A toy spider's leg swings on a vertical pin inside the body. This piece joins the leg to the sliding plate that rocks it. Four are used in each toy, 400,000 a year.

Datum: pin axis x = 0, lower seat z = 0, leg toward +x.

- Pin: steel, 2.5 mm. A retainer lies above at z = 17.5.
- Driving plate: acetal, z = 14.6 to 17.2, with a slot 4.6 mm wide at x = -13. It moves 2 mm each way.
- A second plate passes below, with its top at z = 9.8.
- The way out of the body lies between z = -0.5 and 10. Its side faces, 2.9 mm off the pin axis at the bottom and each leaning out by 3 degrees toward the top, must stop the piece 2 degrees past its swing.
- Leg: a pocket 4.1 mm wide, closed at x = 29.3, with a 4 mm cross pin, flat on top, at x = 24.5, z = -0.5.
- Loads: 23 N at the slot at mid stroke, with the leg held; 3 N upward at the leg's tip, x = 125, when the toy is lifted by it.
- Greased, indoors, 2 swings a second.

The lever rubs on steel and on an acetal plate. I mould it in acetal, which slides well on steel with little grease. On acetal it squeaks and wears once dry, so the peg must have grease in its slot.

A hub with a 2.65 mm bore, 7.4 mm across and 5.6 mm at its top, fills the height between seat and retainer less 0.2 mm, which keeps the leg from tilting. The arm has to pass between the two plates, so it is 4 mm thick, 0.5 mm above the lower one and 0.3 mm below its own. A 4.4 mm peg rises from it into the slot.

Toward the leg, the neck is 5.8 mm wide to lie along the stop faces; as these lean, it meets them with its lower edges. It is cored from below to keep its walls even. Lifting gives 3 x 115 = 345 N mm there; the two side walls alone, 1.9 x 7.3 mm each, take this at about 10 MPa.

The tongue is 3.9 mm thick, with rounded edges to suit the pocket. Its cross hole is 0.08 mm under the pin's size, so the pin is a press fit, and the flat in it keeps the tongue from turning on the pin.

CAD program (build123d, mm):

```python
"""Upper lever. The pin's axis is x = y = 0; the lower seat is at z = 17, so each z here is 17 more than in the brief."""

import math
from build123d import *

CORNER_R = 0.6  # edges of the tongue
PLAY, LEAD_IN = 0.2, 0.3
LEG_BEVEL = 1.0
HIP_X = 24.5
HIP_Z = 16.5
HIP_PIN_D, HIP_PIN_FLAT = 4, 1.5
ARM = 13
PIVOT_HOLE = 2.65
PIVOT_BOSS_D = 5.6
HUB_D, HUB_Z, ARM_T, ARM_HALF, ARM_GAP, PEG_D = 7.4, 17, 4, 3, 0.3, 4.4
PLATE_Z = 24.2
PLATE_T = 2.6
RUNNER_H = 2.4
PLATE_STEP = PLATE_T + 2 * RUNNER_H
RETAINER_Z = PLATE_Z + PLATE_STEP + PLATE_T + ARM_GAP
NECK, NECK_HALF = [(1, HUB_Z + 0.2), (1, 24.5), (21.1, 24.5), (18, 18.7), (17.7, HUB_Z + 0.2)], 2.9
NECK_CORE, NECK_CORE_HALF = [(5, 0), (5.3, 22.5), (14.7, 22.5), (15, 0)], (1.2, 0, 0.01)
TONGUE = [(15.6, 16.5), (15.6, 24), (21.3, 24), (21.3, 21), (26.5, 28.6), (29.1, 28.6), (29.2, 16), (26.4, 11.9, 19.4, 12.9)]
TONGUE_HALF = 1.95
KNUCKLE, KNUCKLE_HALF = (11.3, 16, 17.3, 25.5), 4


def outline(steps, lift=lambda x, y: (x, y, 0)):
    """A closed wire of lines and arcs."""
    edges, at = [], steps[0]
    for step in [*steps[1:], *([] if tuple(steps[-1][-2:]) == tuple(steps[0]) else steps[:1])]:
        ends = lift(*at), lift(*step[-2:])
        edges.append(Edge.make_line(*ends) if len(step) == 2 else Edge.make_three_point_arc(ends[0], lift(*step[:2]), ends[1]))
        at = step[-2:]
    return Wire(edges)


def inset(steps, by):
    """The same outline, so much further in."""
    ends = [complex(*s[-2:]) for s in steps]
    if ends[-1] != ends[0]:
        steps, ends = [*steps, steps[0]], [*ends, ends[0]]
    along = [complex(*step[k : k + 2]) for step in steps for k in range(0, len(step), 2)]
    side = 1j if sum((a.conjugate() * b).imag for a, b in zip(along, along[1:])) > 0 else -1j
    runs = []
    for a, b, step in zip(ends, ends[1:], steps[1:]):
        m = complex(*step[:2]) if len(step) == 4 else (a + b) / 2
        ways = (m - a) * (b - a) / (b - m), (m - a) * (b - m) / (b - a), (b - m) * (b - a) / (m - a)
        runs.append((m, *(side * w / abs(w) for w in ways)))
    corners = [p + by * 2 * (u[3] + v[1]) / abs(u[3] + v[1]) ** 2 for p, u, v in zip(ends, runs[-1:] + runs, runs)]
    xy = lambda p: (p.real, p.imag)
    return [xy(corners[0])] + [xy(run[0] + by * run[2]) * (len(step) == 4) + xy(p) for run, step, p in zip(runs, steps[1:], corners[1:] + corners[:1])]


def oblong(x0, y0, x1, y1, r=0.0):
    if not r:
        return [(x0, y0), (x1, y0), (x1, y1), (x0, y1)]
    k = r * (1 - math.sqrt(0.5))
    return [
        (x0 + r, y0), (x1 - r, y0), (x1 - k, y0 + k, x1, y0 + r), (x1, y1 - r), (x1 - k, y1 - k, x1 - r, y1),
        (x0 + r, y1), (x0 + k, y1 - k, x0, y1 - r), (x0, y0 + r), (x0 + k, y0 + k, x0 + r, y0),
    ]


def stud(at, d, z0, z1, draft=0.0):
    """A round of diameter d at z0, drawn to z1; a negative draft widens it."""
    plane, h = Plane((*at, z0), x_dir=(1, 0, 0), z_dir=(0, 0, z1 - z0)), abs(z1 - z0)
    return Solid.make_cone(d / 2, d / 2 - h * math.tan(math.radians(draft)), h, plane) if draft else Solid.make_cylinder(d / 2, h, plane)


def peg(at, d, z0, z1, draft=0.0):
    """A stud with a lead-in at its free end, z1."""
    shoulder = z1 - math.copysign(LEAD_IN, z1 - z0)
    return stud(at, d, z0, shoulder, draft).fuse(stud(at, d - 2 * abs(shoulder - z0) * math.tan(math.radians(draft)), shoulder, z1, 45))


def lead_in(at, d, z0, z1):
    return stud(at, d + 2 * LEAD_IN, z0, z0 + math.copysign(LEAD_IN + 0.2, z1 - z0), 45)


def bore(at, d, z0, z1, draft=0.0):
    """A hole with a lead-in at its mouth, z0."""
    return stud(at, d, z0, z1, draft).fuse(lead_in(at, d, z0, z1))


def join_on(*solids):
    add(list(solids), clean=False)


def cut_out(*solids):
    add(list(solids), mode=Mode.SUBTRACT, clean=False)


def limb(steps, half, bevel=LEG_BEVEL):
    """A solid from its side outline, crowned across its thickness and bevelled at both faces."""
    layers = [(inset(steps, by), side, less) for by, side, less in ((bevel, -1, 0), (0.1, -1, bevel), (0, 0, 0), (0.1, 1, bevel), (bevel, 1, 0))]
    return Solid.make_loft([outline(s, lambda x, z: (x, side * (half[0] - half[1] * x - half[2] * z - less), z)) for s, side, less in layers], ruled=True)


def blade(steps, half):
    """A hollow from its side outline; here the neck's core, open below."""
    return Solid.make_loft([outline(steps, lambda x, z: (x, side * (half[0] - half[1] * x - half[2] * z), z)) for side in (-1, 1)], ruled=True)


def slab(steps, z0, z1, plane=Plane.XY):
    return Solid.extrude(Face(plane * outline(steps, lambda x, y: (x, y, z0))), plane.z_dir * (z1 - z0))


def plate_z(plate):
    return PLATE_Z + plate * PLATE_STEP


def hip_shank(d, y0, y1):
    """Round with a flat on top, along y through the hip."""
    flat = HIP_PIN_FLAT + (d - HIP_PIN_D) / 2
    x = math.sqrt(d * d / 4 - flat**2)
    return slab([(HIP_X + x, HIP_Z + flat), (HIP_X, HIP_Z - d / 2, HIP_X - x, HIP_Z + flat)], -y0, -y1, Plane.XZ)


def pivot_bore():
    return bore((0, 0), PIVOT_HOLE, HUB_Z, RETAINER_Z - PLAY)


def arm_z(plate):
    return plate_z(plate) - ARM_GAP - ARM_T, plate_z(plate) - ARM_GAP


plate = 1

arm = [(0, HUB_D / 2 - 0.1), (-ARM, ARM_HALF), (-ARM - ARM_HALF, 0, -ARM, -ARM_HALF), (0, 0.1 - HUB_D / 2)]
top, tongue = arm_z(plate)[1], slab(TONGUE, -TONGUE_HALF, TONGUE_HALF, Plane.XZ)
with BuildPart() as part:
    add(stud((0, 0), HUB_D, HUB_Z, max(top, NECK[1][1]) + 0.5))
    join_on(stud((0, 0), PIVOT_BOSS_D, top, RETAINER_Z - PLAY), slab(arm, *arm_z(plate)), peg((-ARM, 0), PEG_D, top, plate_z(plate) + PLATE_T - 0.1))
    join_on(slab(NECK, -NECK_HALF, NECK_HALF, Plane.XZ), tongue.fillet(CORNER_R, tongue.faces().filter_by(Plane.XZ).edges()))
    join_on(limb(oblong(*KNUCKLE), (KNUCKLE_HALF, 0, 0), 0.5))
    cut_out(blade(NECK_CORE, NECK_CORE_HALF), pivot_bore(), hip_shank(HIP_PIN_D - 0.08, -5, 5))

result = part.part
```
